Behind a robot's swivel motor, the plug leads rise past the front edge of a steel deck, in the open, where a case or a hand can hit them. They need a guard against knocks from behind and from above. 1,500 a year.

Coordinates are from the swivel axis, x forward and y left, with heights above the deck. The leads occupy x −75 to −50, y 70 to 130, up to 65 mm high, and go on forward and up from there. The deck has two M4 threads, at (−117, 62) and (−117, 104). Its round edge lies 174 mm from the swivel axis, and a casting's rim lies below it.

Assume a push of 200 N from behind at the top edge. The place gets splashed, and fitters reach in there, so no raw edges. It must come off with a hex key.

The guard needs a wall behind the leads, a roof over them and a foot on the two threads. That is a Z of sheet: laser-cut from 3 mm S235, bent twice and powder-coated against splashes.

The foot points backward, away from the leads, with two 4.5 mm holes 17 mm behind the wall. The wall stands at x −100 and is 122 mm wide. The roof's underside is 71 mm up, 6 mm above the leads, and reaches 52 mm forward. Its front stays open, so the leads can go on up to the motor.

The foot is only 72 mm wide, because of the deck's round edge. Beyond it the wall's lower edge slopes up from 16 to 32 mm.

The sheet's five outer corners have a radius of 8 mm, so that none is sharp to a fitter's hand. The foot needs it for room too: a square outer rear corner, at (−126, 122), is 175.4 mm from the swivel axis and sticks out 1.4 mm past the deck. The radius brings the foot 1.9 mm inside the deck's edge.

Powder alone does not dull a laser-cut edge. All edges of the flat blank are therefore rounded by about 0.5 mm on a brushing machine, before it is bent and coated.

A push of 200 N at 74 mm gives 14.8 N m. Across the foot at the screw holes, with 63 × 3 mm left, that is at most 157 MPa, below the steel's 235 MPa.

The part in build123d (millimetres):

```python
"""Plug guard. Here x starts at the back of the wall, 100 mm behind the swivel axis; y is from that axis, and z from the deck.

The rounding of all edges by about 0.5 mm, on the flat blank, is not drawn."""

import math
from build123d import *

X = Vector(1, 0, 0)
Y = Vector(0, 1, 0)
Z = Vector(0, 0, 1)
CUT = Mode.SUBTRACT
CLEAR = {3: 3.4, 4: 4.5, 5: 5.5, 6: 6.6, 8: 9, 10: 11, 16: 18}


def across(axis):
    """The two directions in which outlines and angles about an axis are given."""
    return (Y, Z) if axis.X else (X, Z) if axis.Y else (X, Y)


GUARD_X, GUARD_H, GUARD_Y, GUARD_ROOF, GUARD_FOOT = -100, 74, (50, 122, 172), 52, 26
GUARD_T, GUARD_SCREWS, GUARD_RELIEF = 3, [(-117, 62), (-117, 104)], (16, 32)
GUARD_CORNER = 8  # radius of the sheet's five outer corners; it also keeps the foot inside the deck's round edge


def rounded(corners):
    """The sketch of an outline of (u, v) or (u, v, radius)."""
    edges, ends = [], []
    for before, here, after in zip(corners[-1:] + corners, corners, corners[1:] + corners):
        p, r = Vector(here[:2]), here[2] if len(here) > 2 else 0
        a, b = (Vector(before[:2]) - p).normalized(), (Vector(after[:2]) - p).normalized()
        half = math.radians(a.get_angle(b)) / 2
        ends.append((p + a * (r / math.tan(half)), p + b * (r / math.tan(half))))
        if r:
            edges.append(Edge.make_three_point_arc(ends[-1][0], p + (a + b).normalized() * (r / math.sin(half) - r), ends[-1][1]))
    edges += [Edge.make_line(a[1], b[0]) for a, b in zip(ends, ends[1:] + ends) if (a[1] - b[0]).length > 1e-6]
    return Face(Wire(edges))


def sketch(corners, axis, level):
    u, v = across(axis)
    return Plane(axis * level, u, u.cross(v)) * rounded(corners)


def prism(corners, axis, start, end, edge=(0, 0), draft=0):
    """An outline extruded along an axis, with a radius on the edges at its start and its end."""
    way = axis * (end - start)
    body = Solid.extrude(sketch(corners, axis, start), way)
    if draft:
        body = body.draft([f for f in body.faces() if abs(f.normal_at().dot(axis)) < 0.5], Plane(axis * start, z_dir=way), draft)
    for level, r in zip((start, end), edge):
        if r:
            body = body.fillet(r, [e for e in body.edges() if abs((e @ 0.5).dot(axis) - level) < 1e-4])
    return body


def pad(corners, axis, start, end, edge=(0, 0), mode=Mode.ADD, draft=0):
    add(prism(corners, axis, start, end, edge, draft), mode=mode, clean=False)


def pocket(corners, axis, start, end, edge=(0, 0), draft=0):
    pad(corners, axis, start, end, edge, CUT, draft)


def bosses(spots, way, d, length, mode=Mode.ADD):
    add([Solid.make_cylinder(d / 2, length, Plane(Vector(s), z_dir=way)) for s in spots], mode=mode, clean=False)


def holes(spots, way, d, depth):
    bosses(spots, way, d, depth, CUT)


(right, foot, left), t = GUARD_Y, GUARD_T
with BuildPart() as guard:
    pad([(-GUARD_FOOT, 0), (t, 0, 2 * t), (t, GUARD_H - t, t), (GUARD_ROOF, GUARD_H - t), (GUARD_ROOF, GUARD_H), (0, GUARD_H, 2 * t), (0, t, t), (-GUARD_FOOT, t)], Y, right, left)
    pocket([(foot, -1), (left, -1), (left, GUARD_RELIEF[1]), (foot, GUARD_RELIEF[0])], X, -GUARD_FOOT, 2 * t)
    # The outer corners, at half the sheet's thickness: two of the foot, two of the roof and one of the wall
    corners = [(-GUARD_FOOT, right, t / 2), (-GUARD_FOOT, foot, t / 2), (GUARD_ROOF, right, GUARD_H - t / 2), (GUARD_ROOF, left, GUARD_H - t / 2), (t / 2, left, GUARD_RELIEF[1])]
    fillet([e for e in guard.edges() if any((e @ 0.5 - Vector(c)).length < 1e-4 for c in corners)], GUARD_CORNER)
    holes([(x - GUARD_X, y, 0) for x, y in GUARD_SCREWS], Z, CLEAR[4], t)

result = guard.part
```
